Please design the drum of a driven wheel: it wears the tyre outside and the motor's magnet ring inside, and joins two end covers.

Zero is the drum's inner end; the covers' faces lie 85 mm apart.
- Solid rubber tyre: bore 174 mm, from 7 to 62 mm, slid on from zero and bonded to the drum.
- Magnet ring: steel, 157.94 mm outside, from 10 to 53 mm, also entered from zero. It is bonded in.
- Covers: each has a spigot of 157.94 mm, 2 mm long, and six 4.5 mm holes on a 166 mm circle.
- A fixed brake, 140 mm across, stands inside from 60 to 82 mm.

The wheel carries up to 1.1 kN, and the magnets pass on 50 N m at peak. It runs indoors on mopped floors. We build 600 a year.

Tyre and magnets leave a wall of 8 mm between 158 and 174 mm, which suits thick-walled 6061 tube, turned and bored. Solid bar would mean boring most of it away.

Both rings need a stop. Outside, a collar of 176 mm stands behind the tyre at 62 mm. Inside, a lip of 154 mm, 4 mm long, stops the magnet ring at 53 mm and still passes the brake with 7 mm all round when the drum is slid on.

Past the lip the bore returns to 158 mm, so both ends take the same spigot. Six M4 threads, 12 mm deep, enter each end in the middle of the wall, with 2 mm of metal on either side.

The magnets' bond has an easy task: 50 N m at a radius of 79 mm is 630 N, over 21,000 mm2, or 0.03 MPa.

The model, in CadQuery:

```python
"""The drum. Its inner end, the brief's zero, lies at z = 17 here; z runs toward the outer end."""

import cadquery as cq

PITCH = {3: 0.5, 4: 0.7, 5: 0.8, 6: 1, 8: 1.25}  # ISO metric coarse
CORE = {3: 2.5, 4: 3.3, 5: 4.2, 6: 5, 8: 6.8}
LEAD_IN = 0.5

TYRE_FROM, TYRE_W, RIM_D = 24, 55, 174
ROTOR_D = 158
STACK_TO = 70
HUB_FROM = 17
HUB_TO = 102
HUB_PCD = 166


def tapped(size, depth):
    """A blind tapped hole that runs up from the origin, as a solid to cut away."""
    core = CORE[size]
    drilled_depth = depth + 3 * PITCH[size]
    return (
        cq.Workplane("XZ")
        .polyline(
            [
                (0, 0),
                (size / 2, 0),
                (size / 2, depth),
                (core / 2, depth),
                (core / 2, drilled_depth),
                (0, drilled_depth + 0.3 * core),
            ]
        )
        .close()
        .revolve(360, (0, 0, 0), (0, 1, 0))
    )


HUB_OUTSIDE = [
    (RIM_D / 2, HUB_FROM),
    (RIM_D / 2, TYRE_FROM + TYRE_W),
    (RIM_D / 2 + 1, TYRE_FROM + TYRE_W),
    (RIM_D / 2 + 1, TYRE_FROM + TYRE_W + 4),
    (RIM_D / 2, TYRE_FROM + TYRE_W + 4),
    (RIM_D / 2, HUB_TO),
]
HUB_INSIDE = [
    (ROTOR_D / 2, HUB_FROM),
    (ROTOR_D / 2, STACK_TO),
    (ROTOR_D / 2 - 2, STACK_TO),
    (ROTOR_D / 2 - 2, STACK_TO + 4),
    (ROTOR_D / 2, STACK_TO + 4),
    (ROTOR_D / 2, HUB_TO),
]

hub = (
    cq.Workplane("XZ")
    .polyline(HUB_OUTSIDE + HUB_INSIDE[::-1])
    .close()
    .revolve(360, (0, 0, 0), (0, 1, 0))
)

# a lead-in on every outside corner: both ends, then the two collars
hub = hub.faces("<Z or >Z").edges("%CIRCLE").chamfer(LEAD_IN)
hub = (
    hub.edges("%CIRCLE")
    .filter(lambda e: e.radius() > RIM_D / 2 + 0.9 or e.radius() < ROTOR_D / 2 - 1.9)
    .chamfer(LEAD_IN)
)

# M4 screws from both ends
screw_pair = (
    tapped(4, 12)
    .translate((0, 0, HUB_FROM))
    .mirror("XY", (0, 0, (HUB_FROM + HUB_TO) / 2), union=True)
    .val()
)
HUB_HOLES = (
    cq.Workplane("XY")
    .polarArray(HUB_PCD / 2, 0, 360, 6)
    .eachpoint(lambda loc: screw_pair.moved(loc), True)
)

result = hub.cut(HUB_HOLES)
```
